Inside a talking toy's head, one part must hold the battery and keep the light of two eye lamps apart. Yearly need: 100,000.

Positions are from eye level in the head's seam: x sideways, z up, y to the rear.
- The circuit board's front face is at y 5.5. Lamps sit on it at (±9.3, 2).
- The light guides behind the eyes centre on about (±10.2, 1.6), and nothing there comes nearer than y −14.
- Two 1.7 × 8 mm screws at (±17.2, 7.7) come from the front and pass through carrier and board into the rear shell. They need at least 5 mm in the shell behind the 1 mm board.
- The cell pack is 27 × 15 × 5 mm and lies flat on 1 mm foam tape, centred at y −7, its underside at z 8.4. It can swell. Three leads leave upward at its −x end.
- The toy gets dropped; the pack weighs 3.8 g.

One ABS moulding does both jobs, and everything on it draws along y, so the tool needs no slides.

A plate 1 mm thick and 40.6 mm wide carries two tubes that run forward to y −12.5. Their bores are about 8 mm, and each opens in front of its lamp. But they start at the plate's rear face, y 2, and the lamps sit on the board at y 5.5. Through that 3.5 mm gap some of each lamp's light would stray into the other's tube, so the plate has a rib 1 mm thick at x 0, from z −2 to 12, that runs back to y 5.2. The straight lines from a lamp to the other tube cross x 0 between z −0.1 and 3.7, no further back than y 4.1, so the rib stops them all. Only scattered light still gets past, round the rib's ends and through the 0.3 mm left in front of the board. The board's designer is asked to keep a strip 2 mm wide behind the rib, from z −2.5 to 12.5, free of parts and solder.

Above the tubes, and joined to them, is a shelf with end walls 28 mm apart, so the 27 mm pack has up to 0.5 mm free at each end. The pack is open above, where it can swell. The wall at the −x end is cut down to z 9.4, which keeps its edge clear of the leads where they rise from the pack.

Two stand-offs reach the board. The screw heads sink to y 4, which leaves 1.5 mm of plastic under them and 5.5 mm of screw in the rear shell.

CAD program (FreeCAD, mm):

```python
"""Board carrier."""

import math
import FreeCAD as App
import Part
from FreeCAD import Vector

DRAFT = 1
SMALL_SCREW = (1.7, 8)  # diameter, length
CLEAR = 0.6
WELL = 1.06
BOARD_Y = 5.5
BOARD_SCREW = (17.2, 7.7)
CARRIER_Y, CARRIER_WALL, CARRIER_FRONT, CARRIER_SEAT = 2, 1, -13, 4
TUBE_AT, TUBE_RADIUS, SHELF_Z = (10.2, 1.6), 5.1, 7.4
LIGHT_RIB, RIB_GAP = (0.5, -2, 12), 0.3  # half width, bottom, top; free between the rib and the board
CELL = (25, 15, 5)
TAPE = (20, 10, 1)
CELL_GUARD, CELL_ROOM = (2, 3), 0.5  # length and height of the protection board on the pouch's end; free at each end of the pack


def slope(degrees):
    return math.tan(math.radians(degrees))


def profile(outline, y):
    points = [Vector(x, y, z) for x, z in outline]
    return Part.makePolygon(points + points[:1])


def grown(outline, by):
    points = [Vector(x, z, 0) for x, z in outline]
    turn = math.copysign(1, sum(a.cross(b).z for a, b in zip(points, points[1:] + points[:1])))
    moved = []
    for before, p, after in zip(points[-1:] + points[:-1], points, points[1:] + points[:1]):
        u, v = ((b - a).normalize().cross(Vector(0, 0, turn)) for a, b in ((before, p), (p, after)))
        q = p + (u + v) * (by / (1 + u.dot(v)))
        moved.append((q.x, q.y))
    return moved


def prism(outline, y0, y1, draft):
    """An outline (x, z) drawn along Y; it widens from y0 to y1 by the draft."""
    last = grown(outline, abs(y1 - y0) * slope(draft))
    return Part.makeLoft([profile(outline, y0), profile(last, y1)], True, True)


def post(x, z, y0, y1, radius, draft):
    """A round boss or hole along Y; it widens from y0 to y1 by the draft."""
    length = abs(y1 - y0)
    return Part.makeCone(radius, radius + length * slope(draft), length, Vector(x, y0, z), Vector(0, y1 - y0, 0))


def pairs(*places):
    return [(side * x, z) for x, z in places for side in (1, -1)]


def screw_well(x, z, seat, screw, end=0.5):
    """The clearance hole from the board to the seat and the head's well beyond it, down to y = 0."""
    clear, well = CLEAR * screw[0], WELL * screw[0]
    depth = BOARD_Y - seat
    along = Vector(0, -1, 0)
    hole = Part.makeCone(clear, clear + seat * slope(DRAFT), seat + end, Vector(x, BOARD_Y + end, z), along)
    head = Part.makeCone(well, well + depth * slope(DRAFT), depth, Vector(x, depth, z), along)
    return hole.fuse(head)


def carrier_wells():
    return [screw_well(x, z, BOARD_Y - CARRIER_SEAT, SMALL_SCREW) for x, z in pairs(BOARD_SCREW)]


front, w = CARRIER_Y - CARRIER_WALL, (CELL[0] + CELL_GUARD[0]) / 2 + CELL_ROOM
low, floor, rim, outer = SHELF_Z - 1.2, SHELF_Z - 0.12, SHELF_Z + 4, w + CARRIER_WALL
sill = SHELF_Z + TAPE[2] + 1  # the wall is low at the end where the cell's leads leave
cradle = ((-outer, low), (outer, low), (outer, rim), (w, rim), (w, floor), (-w, floor), (-w, sill), (-outer, sill))
half, bottom, top = LIGHT_RIB
light_rib = ((-half, bottom), (half, bottom), (half, top), (-half, top))  # it keeps each lamp's light out of the other's tube

width, height = 2 * BOARD_SCREW[0] + 6.2, 16.4
plate = Part.makeBox(width, CARRIER_WALL, height, Vector(-width / 2, front, 4 - height / 2))
plate = plate.makeFillet(3, [e for e in plate.Edges if abs(e.Length - CARRIER_WALL) < 1e-6])

solids = [prism(cradle, CARRIER_FRONT, front + 0.1, DRAFT * 0.6)]
solids += [post(x, z, CARRIER_FRONT + 0.5, front + 0.1, TUBE_RADIUS, DRAFT * 0.6) for x, z in pairs(TUBE_AT)]
solids += [post(x, z, BOARD_Y, front + 0.1, 2.7, DRAFT) for x, z in pairs(BOARD_SCREW)]
solids.append(prism(light_rib, BOARD_Y - RIB_GAP, front + 0.1, DRAFT * 0.6))
carrier = plate.multiFuse(solids).removeSplitter()

holes = [post(x, z, CARRIER_Y + 1, CARRIER_FRONT - 1, TUBE_RADIUS - CARRIER_WALL - 0.15, DRAFT * 0.6) for x, z in pairs(TUBE_AT)]
for hole in holes + carrier_wells():
    carrier = carrier.cut(hole)

result = carrier.removeSplitter()
Part.show(result)
```
